Closing a toy robot's hull from above, this half must leave two AAA cells within reach of a battery door. Distances are back from the nose and up from the seam. The lower half holds the cells, which fill a well 21.8 mm wide from 23 to 72 mm and rise to 10 mm; its holders beside them rise to 5.6 mm. Five 2 mm screws come up from below, at 10.8, 44 (18.7 either side) and 85 mm (14.6 either side), reaching 3.6 mm past the seam. The door, 24.6 mm wide, lies at 7 mm height from 20.4 to 88.4 mm. It has two front tabs, 3.6 mm wide and 7.5 mm off the middle, slides back 1.2 mm to free them, and has a captive 2 mm screw at 83.2 mm. Both halves trap 18 mm shoulder rings at 76 mm, a nose lens, a tail switch and a lead plug, which lies lengthwise 14.6 mm to the right at 60 mm; its body is 3.4 mm thick and 12 mm long, with a tail 2.2 mm thick and 2 mm long at each end. 100,000 a year.

The cells stand higher than the door's seat, so the middle of this half has to be open. I make it a frame: a flat seat at 7 mm round an opening that just clears the cells, with the hull's sides outside it. It carries no contact or wire. The seat is about 1.2 mm thick and clears the holders below by 0.2 mm.

Two slots at the front take the door's tabs. At the rear a boss holds the door's thread, and above it lies a hollow, long enough for the withdrawn screw to move back with the door.

The five screws bite in 4.2 mm bosses. Each has a 0.8 mm spigot that enters the lower half and lines the two up. Ribs notched on the seam cradle the rings and the plug, and plain ribs box in the switch.

The piece is ABS, parted on the seam without side cores; at the exhausts the parting steps up to their widest line, 9 mm above the seam. All sides are drafted but those of the short screw holes and the spigots, which are straight. Side bulges, exhausts and panel steps give the looks.

CAD program (CadQuery, mm):

```python
"""Upper hull. An open frame round the cells, which carries no wire."""

import math
import cadquery as cq

WALL = 1.2
DRAFT = 1.2
CORE_DRAFT = 0.7  # on bosses, recesses and ribs
PLAY = 0.2  # across a running or slip fit between two mouldings
PILOT_D = 1.6
BOSS_D = 4.2
SPIGOT_L = 0.8  # on bosses, to line two halves up
SHOULDER_Y = 76  # behind the nose, on the seam
HULL_L = 90.5
HULL_PLAN = [(0, 0.4), (7, 1.9), (13, 7), (16.3, 15), (17.6, 25), (18.3, 42), (18.5, 65)]
UPPER_LEVELS = [(0, 0, 0), (8.5, 4.2, 1.8), (17.5, 11, 4.5)]  # height, nose set back, sides set in
HULL_CROWN = [(-2, 3.6), (5, 8.9), (12, 11.8), (20, 13.8), (33, 15.8), (50, 16.9), (65, 16.5), (78, 14.7), (85, 11.6), (92, 6.8)]
CROWN_SAG, NOSE_BLEND = 3.4, 2.5  # the sag at 21 from the middle; the radius between top and sides
SIDE_PANEL_Y, SIDE_PANEL_T = 54, 0.5
SPONSONS = [[(7.2, 14.8, 3.8), (13, 17.7, 4.5), (20.4, 19.5, 4.9)], [(19.5, 20.1, 5.4), (27, 21.9, 5.9)], [(26, 22.6, 6.3), (38, 24.2, 6.8), (51, 25, 6.9)]]  # y, half width, height
SPONSON_NECK = [(49, 23.5, 5.5), (64, 23.5, 5.5)]
SPONSON_RINGS = [[(52.3, 25.1, 7), (53.9, 25.1, 7)], [(55.3, 25.1, 7), (56.9, 25.1, 7)]]
SPONSON_ROOM = [(8.5, 15.3, 3.9), (13.5, 17.7, 4.5), (20, 19.3, 4.8), (27, 21.8, 5.6), (38, 23.4, 5.5), (66, 23.4, 5.4)]
SPONSON_ROUND = 7
POD_PLAN = [(58.6, 18.5, 24), (60.2, 16.8, 25.5), (63.5, 15.8, 26.2), (69.5, 15.5, 26.3), (76.5, 15.5, 26.3), (83.5, 15.5, 26.3), (HULL_L + 0.2, 15.5, 26)]
POD_UPPER = [4.5, 8, 11.6, 14.8, 16.4, 16.2, 13.2]
POD_DOOR = (14, 19.4, 62, 89.15, 4.2)  # the opening from the hull into each pod
EXHAUST_AT, EXHAUST_D, EXHAUST_LIP_D, EXHAUST_Y = (20.3, 9), 10.2, 12, (84, 94, 95.6)
FAIRING = [(12.4, 6, 8.6, 12.3, 0.5, 0.5), (19.6, 5, 12.2, 14.1, 0.6, 1.6)]
POD_GROOVE = (82.2, 83.2, 0.35)  # from, to, deep
TAIL, TAIL_H = (11.5, 95), 4.9  # half width and end of the switch housing
SEAT_W, SEAT_Y, SEAT_Z = 12.5, 20.2, 7  # the deck's seat
WELL_W = 10.9
WELL_Y = (23, 72)
HOLDER_L = 3
DECK_TAB_X, DECK_TAB_W, DECK_TAB_L, DECK_SCREW_Y = 7.5, 3.6, 1, 83.2
CRADLE_X = (21, 22.3)  # rib that holds a shoulder ring
HULL_SCREWS = [(0, 10.8), (18.7, 44), (-18.7, 44), (14.6, 85), (-14.6, 85)]  # x, y; a straight driver reaches them from below, past the leg drive
DOOR_BOSS_Z, DOOR_HOLLOW_D = (1.2, 5.4), 2.8  # the door's screw draws back into a hollow above its boss, and leaves the deck free to slide
LENS_W, LENS_Z, LENS_Y = 14.4, (-2.1, 3.3), (-1.2, 6.5)
SWITCH_L = 12.7
SWITCH_Y = 85.5
PLUG_AT = (-14.6, 60)
PLUG_L = 6
PLUG_TAIL = (2.2, 2)
LEVER_X = 4
LEVER_Y = 3
SWITCH_TRAVEL = 4
RING_D = 18
RING_Z = (20.3, 23.3, 24.7)
RING_TAB = (11.4, 1.6)
STEM_D = 6.6
THROUGH = 40


def slope(degrees):
    return math.tan(math.radians(degrees))


def box(x0, x1, y0, y1):
    return [(x0, y0), (x1, y0), (x1, y1), (x0, y1)]


def outline(corners, inset=0.0, z=0.0):
    """The closed wire through the corners, moved in by inset."""
    spots = [cq.Vector(c[0], c[1], z) for c in corners]
    count = len(spots)
    hand = math.copysign(1, sum(spots[k - 1].cross(spots[k]).z for k in range(count)))
    bends = []
    for k, corner in enumerate(corners):
        come, go = (spots[k] - spots[k - 1]).normalized(), (spots[(k + 1) % count] - spots[k]).normalized()
        turn = math.atan2(come.cross(go).z, come.dot(go))
        inward = cq.Vector(0, 0, hand).cross(come + go).normalized()
        tip = spots[k] + inward * (inset / math.cos(turn / 2))
        if len(corner) == 2:
            bends.append([tip])
            continue
        convex = math.copysign(1, turn * hand)
        radius = max(corner[2] - convex * inset, 0.2)
        reach = radius * abs(math.tan(turn / 2))
        bends.append([tip - come * reach, tip + inward * (convex * radius * (1 / math.cos(turn / 2) - 1)), tip + go * reach])
    edges = []
    for k, bend in enumerate(bends):
        edges += [cq.Edge.makeThreePointArc(*bend)] if len(bend) == 3 else []
        edges.append(cq.Edge.makeLine(bend[-1], bends[(k + 1) % count][0]))
    return cq.Wire.assembleEdges(edges)


def ruled_loft(wires):
    """Straight from wire to wire, with true planes wherever a side is flat."""
    faces = []
    for face in cq.Solid.makeLoft(wires, True).Faces():
        corners = [v.Center() for v in face.Vertices()]
        if face.geomType() == "BSPLINE" and len(corners) == 4:
            middle = (corners[0] + corners[1] + corners[2] + corners[3]) * 0.25
            out = corners[0] - middle
            across = face.normalAt().cross(out)
            corners = sorted(corners, key=lambda c: math.atan2((c - middle).dot(across), (c - middle).dot(out)))
            normal = (corners[2] - corners[0]).cross(corners[3] - corners[1]).normalized()
            spots = [corners[1], *[edge.positionAt(0.5) for edge in face.Edges()]]
            if all(abs((p - corners[0]).dot(normal)) < 1e-8 for p in spots):
                face = cq.Face.makeFromWires(cq.Wire.makePolygon(corners, close=True))
        faces.append(face)
    return cq.Solid.makeSolid(cq.Shell.makeShell(faces)).fix()


def pad(corners, top, edge=0.0, inset=0.0, base=0.0, draft=DRAFT):
    """A drafted prism that narrows from base to top (either may be the higher), with a bevel of edge round its top."""
    way, high = math.copysign(1, top - base), abs(top - base)
    lean = (high - edge) * slope(draft)
    levels = [(inset, base), (inset + lean, top - way * edge)] + ([(inset + lean + edge, top)] if edge else [])
    return ruled_loft([outline(corners, *level) for level in levels])


def block(x0, x1, y0, y1, top, edge=0.0, **how):
    return pad(box(x0, x1, y0, y1), top, edge, **how)


def sunk(corners, floor, grow=0.0):
    """A prism that widens upward from floor: a recess in the outside, or a rib that hangs in the inside."""
    return pad(corners, floor + THROUGH, inset=-grow, base=floor, draft=-CORE_DRAFT)


def turned(profile, at=(0, 0)):
    """The profile (radius, z), revolved about an upright axis."""
    return cq.Workplane("XZ", origin=(*at, 0)).polyline(profile).close().revolve(360, (0, 0), (0, 1)).val()


def post(at, d, top, edge=0.0, base=0.0, draft=DRAFT):
    """A round pad."""
    way = math.copysign(1, top - base)
    r = d / 2 - (abs(top - base) - edge) * slope(draft)
    return turned([(0, base), (d / 2, base), (r, top - way * edge), *([(r - edge, top)] if edge else []), (0, top)], at)


def tower(at, d, floor=0.0):
    """A round that widens upward from floor: a boss that hangs in the inside, or a pocket in the outside."""
    return post(at, d, floor + THROUGH, base=floor, draft=-CORE_DRAFT)


def bore(at, d, z0, z1):
    return post(at, d, z1, base=z0, draft=0)


def section(y, x0, x1, high, r0, r1, shear, round_corners, base):
    """An arch across y, with drafted sides; shear leans it, so that a body's ends have draft too."""
    def spot(x, z):
        return cq.Vector(x, y + shear * z, base + z)

    def side(x, r, way):
        knee = high - min(r, 0.88 * high)
        foot, start, end = spot(x, 0), spot(x + way * knee * slope(DRAFT), knee), spot(x + way * (high * slope(DRAFT) + r), high)
        tip = spot(x + way * high * slope(DRAFT), high)
        if round_corners:
            corner = cq.Edge.makeBezier([start, start + (tip - start) * 0.56, end + (tip - end) * 0.56, end])
        else:
            corner = cq.Edge.makeLine(start, end)
        return foot, end, [cq.Edge.makeLine(foot, start), corner]

    spare = min(1, (x1 - x0 - 2 * high * slope(DRAFT) - 0.1) / (r0 + r1))
    (a, b, left), (c, d, right) = side(x0, r0 * spare, 1), side(x1, r1 * spare, -1)
    return cq.Wire.assembleEdges([*left, cq.Edge.makeLine(b, d), *right[::-1], cq.Edge.makeLine(c, a)])


def swell(rows, inset=0.0, ends=None, round_corners=True, ruled=False, base=0.0):
    """A body along y through rows. inset gives the room inside it; ends moves its two ends in (by inset, if left out)."""
    first, last = ends or (inset, inset)
    wires = []
    for k, (y, x0, x1, high, r0, r1) in enumerate(rows):
        end = (k == 0) - (k == len(rows) - 1)
        y += {1: first, 0: 0, -1: -last}[end]
        wires.append(section(y, x0 + inset, x1 - inset, high - inset - base, max(r0 - 0.6 * inset, 0.2), max(r1 - 0.6 * inset, 0.2), end * slope(DRAFT), round_corners, base))
    return ruled_loft(wires) if ruled or len(rows) == 2 else cq.Solid.makeLoft(wires)


def ridge(rows, inset=0.0, ends=None, base=0.0):
    """A faceted body along y through rows."""
    return swell(rows, inset, ends, False, True, base)


def rod(start, way, d, length):
    return cq.Solid.makeCylinder(d / 2, length, cq.Vector(*start), cq.Vector(*way))


def both(shape):
    """A feature and its twin on the other side of x = 0."""
    return [shape, shape.mirror("YZ")]


def group(shapes):
    """The shapes on one workplane, to be joined or cut together."""
    return cq.Workplane("XY").newObject(shapes)


def fuselage(levels, inset=0.0):
    """The hull's middle body, lofted up from its plan."""
    beam, wires = HULL_PLAN[-1][0], []
    for z, back, side in levels:
        half = [(x * (1 - (side + inset) / beam), y + (back + inset) * (1 - y / HULL_PLAN[-1][1])) for x, y in HULL_PLAN]
        half.append((half[-1][0], HULL_L - max(inset, -0.1) - z * slope(DRAFT)))
        points = [cq.Vector(-x, y, z) for x, y in half[:0:-1]] + [cq.Vector(x, y, z) for x, y in half]
        wires.append(cq.Wire.assembleEdges([cq.Edge.makeSpline(points), cq.Edge.makeLine(points[-1], points[0])]))
    return cq.Solid.makeLoft(wires)


def crown(line, drop=0.0):
    """All that lies under a cambered top, whose middle follows the line (y, z)."""
    wires = []
    for y, z in line:
        left, top, right = (cq.Vector(x, y, z - drop - CROWN_SAG * (x != 0)) for x in (-21, 0, 21))
        low_right, low_left = cq.Vector(21, y, -6), cq.Vector(-21, y, -6)
        wires.append(cq.Wire.assembleEdges([
            cq.Edge.makeThreePointArc(left, top, right),
            cq.Edge.makeLine(right, low_right),
            cq.Edge.makeLine(low_right, low_left),
            cq.Edge.makeLine(low_left, left),
        ]))
    return cq.Solid.makeLoft(wires)


def sponson(rows, squash, inset=0.0, ruled=False):
    return swell([(y, -half, half, high * squash, SPONSON_ROUND, SPONSON_ROUND) for y, half, high in rows], inset, ruled=ruled)


def pods(heights, corners, inset=0.0):
    rows = [(*plan, high, *corners) for plan, high in zip(POD_PLAN, heights)]
    if not inset:
        return both(swell(rows))
    return [*both(swell([(y, x0 + 0.5, *rest) for y, x0, *rest in rows[1:]], inset, ends=(0.5, inset + 0.1))), *both(block(*POD_DOOR))]


def exhaust(d, y0, y1):
    """A round along y, a little flatter below its widest line."""
    (x, z), r = EXHAUST_AT, d / 2
    wires = []
    for y, lean in ((y0, 1), (y1, -1)):
        left, top, right, bottom = (cq.Vector(x + dx, y + lean * dz * slope(DRAFT), z + dz) for dx, dz in ((-r, 0), (0, 0.98 * r), (r, 0), (0, -0.94 * r)))
        wires.append(cq.Wire.assembleEdges([cq.Edge.makeThreePointArc(left, top, right), cq.Edge.makeThreePointArc(right, bottom, left)]))
    return cq.Solid.makeLoft(wires, True)


def exhaust_root():
    """Where an exhaust leaves its pod; its rear face overhangs a little, as the core forms it."""
    (x, z), r = EXHAUST_AT, EXHAUST_D / 2 + 0.2
    return ruled_loft([section(y, x - r - 0.2, x + r + 0.2, z + r, r, r, slope(DRAFT), True, 0) for y in (EXHAUST_Y[0], HULL_L + 0.3)])


def tail(inset=0.0):
    return pad(box(-TAIL[0], TAIL[0], SWITCH_Y - 4, TAIL[1]), TAIL_H - inset, 0 if inset else 0.4, inset)


def hull_ribs(hand):
    """In both halves: cradles for the shoulder rings, nests for the switch and the plug, and stops for the flange of the lens."""
    x, y = hand * PLUG_AT[0], PLUG_AT[1]
    forks = [sunk(box(x - 3, x + 3, y + way * (PLUG_L + 0.3), y + way * (PLUG_L + 1.3)), 0) for way in (1, -1)]
    nest = [sunk(box(SWITCH_L / 2 + 0.1, SWITCH_L / 2 + 1.3, SWITCH_Y - 1, TAIL[1]), 0), sunk(box(1.6, 3.1, SWITCH_Y - 1.3, SWITCH_Y - 0.1), 0)]
    cradle = sunk(box(*CRADLE_X, SHOULDER_Y - 20, HULL_L), 0)
    jamb = sunk(box(LENS_W / 2 + 0.3, LENS_W / 2 + 1.5, 1, LENS_Y[1] - 1.15), 0)
    return [twin for rib in (cradle, jamb, *nest) for twin in both(rib)] + [sunk(box(-0.6, 0.6, LENS_Y[1] + 0.1, HULL_SCREWS[0][1]), 0), *forks]


def hull_notches(hand, lens_high):
    ring = rod((RING_Z[0] - 0.3, SHOULDER_Y, 0), (1, 0, 0), RING_D + 0.2, RING_Z[2] - RING_Z[0] + 0.35)
    stem = rod((RING_Z[2] - 1, SHOULDER_Y, 0), (1, 0, 0), STEM_D + 0.4, 5)
    tabs = block(CRADLE_X[0] - 0.5, CRADLE_X[1] + 0.5, SHOULDER_Y - RING_TAB[0] - 0.2, SHOULDER_Y + RING_TAB[0] + 0.2, RING_TAB[1] / 2 + 0.05)
    lever = (LEVER_X + SWITCH_TRAVEL + 1) / 2
    lens = block(-LENS_W / 2, LENS_W / 2, -2, LENS_Y[1] - 0.2, lens_high, 0.4)
    plug = rod((hand * PLUG_AT[0], PLUG_AT[1] - PLUG_L - PLUG_TAIL[1], 0), (0, 1, 0), PLUG_TAIL[0] + PLAY, 2 * (PLUG_L + PLUG_TAIL[1]))
    return [*both(ring), *both(stem), *both(tabs), plug, lens, block(-lever, lever, TAIL[1] - 2, TAIL[1] + 1, LEVER_Y / 2 + 0.4)]


def pod_groove():
    y0, y1, deep = POD_GROOVE
    _, x0, x1 = POD_PLAN[-2]
    core = swell([(y, x0, x1, POD_UPPER[-2], 5.3, 4.6) for y in (y0 - 2, y1 + 2)], deep)
    return sunk(box(x0 + 1.5, x1 + 1, y0, y1), 0).cut(core).clean()


seat, well = box(-SEAT_W, SEAT_W, SEAT_Y, HULL_L + 2), box(-WELL_W, WELL_W, *WELL_Y)
(boss_end, mouth), r = DOOR_BOSS_Z, DOOR_HOLLOW_D / 2
hollow = [(x, y, r - 0.01) for x, y in box(-r, r, DECK_SCREW_Y - r, DECK_SCREW_Y + r + DECK_TAB_L + PLAY)]

room = (
    group([fuselage(UPPER_LEVELS, WALL + 0.2).intersect(crown(HULL_CROWN, WALL + 0.1)).clean()])
    .union(group([sponson(SPONSON_ROOM, 1, WALL, True), *pods(POD_UPPER, (5.3, 4.6), WALL), tail(WALL)]))
    .cut(group([sunk(seat, SEAT_Z - WALL, WALL), *both(sunk(box(WELL_W, WELL_W + 0.3 + WALL, WELL_Y[0] + HOLDER_L + 0.5, WELL_Y[1] - HOLDER_L - 0.5), 0)), *hull_ribs(1)]))
    .cut(group([*[tower(at, BOSS_D) for at in HULL_SCREWS], tower((0, DECK_SCREW_Y), BOSS_D, boss_end), sunk(hollow, mouth - WALL, WALL)]))
)

hull = group([fuselage(UPPER_LEVELS).intersect(crown(HULL_CROWN)).clean()])
hull = hull.edges().filter(lambda edge: edge.Length() > HULL_L / 2 and edge.Center().z > 1).fillet(NOSE_BLEND)
side_panels = fuselage(UPPER_LEVELS, -SIDE_PANEL_T).intersect(crown(HULL_CROWN, 0.3)).clean()
side_panels = side_panels.intersect(pad(box(-30, 30, SIDE_PANEL_Y, HULL_L - 4), 18)).clean()
pipe = swell([(y, EXHAUST_AT[0] - 3.7, EXHAUST_AT[0] + 3.7, EXHAUST_AT[1] + 3.4, 3.4, 3.4) for y in (HULL_L + 0.8, EXHAUST_Y[1] - 0.3)])
hull = (
    hull.union(group([side_panels]))
    .union(group([*[sponson(rows, 1) for rows in (*SPONSONS, SPONSON_NECK, *SPONSON_RINGS)], *pods(POD_UPPER, (5.3, 4.6))]))
    .union(group([*both(exhaust_root()), *both(exhaust(EXHAUST_D, HULL_L, EXHAUST_Y[1] + 0.5)), *both(exhaust(EXHAUST_LIP_D, *EXHAUST_Y[1:])), *both(ridge(FAIRING)), tail()]))
    .cut(group([room.val(), *both(pipe), *both(pod_groove()), sunk(seat, SEAT_Z)]))
    .cut(group([pad(well, SEAT_Z + 0.5, inset=-0.3, base=-1, draft=CORE_DRAFT), sunk(hollow, mouth)]))
    .union(group([post(at, BOSS_D, -SPIGOT_L, 0.2, draft=0) for at in HULL_SCREWS]))
    .cut(group([
        *hull_notches(1, LENS_Z[1]),
        *[bore(at, PILOT_D, -SPIGOT_L, 4.4) for at in HULL_SCREWS],
        bore((0, DECK_SCREW_Y), PILOT_D, boss_end - 0.2, SEAT_Z),
        *both(block(DECK_TAB_X - DECK_TAB_W / 2 - 0.2, DECK_TAB_X + DECK_TAB_W / 2 + 0.2, SEAT_Y - 2.6, SEAT_Y + 0.6, SEAT_Z + 1.5)),
    ]))
)

result = hull
```
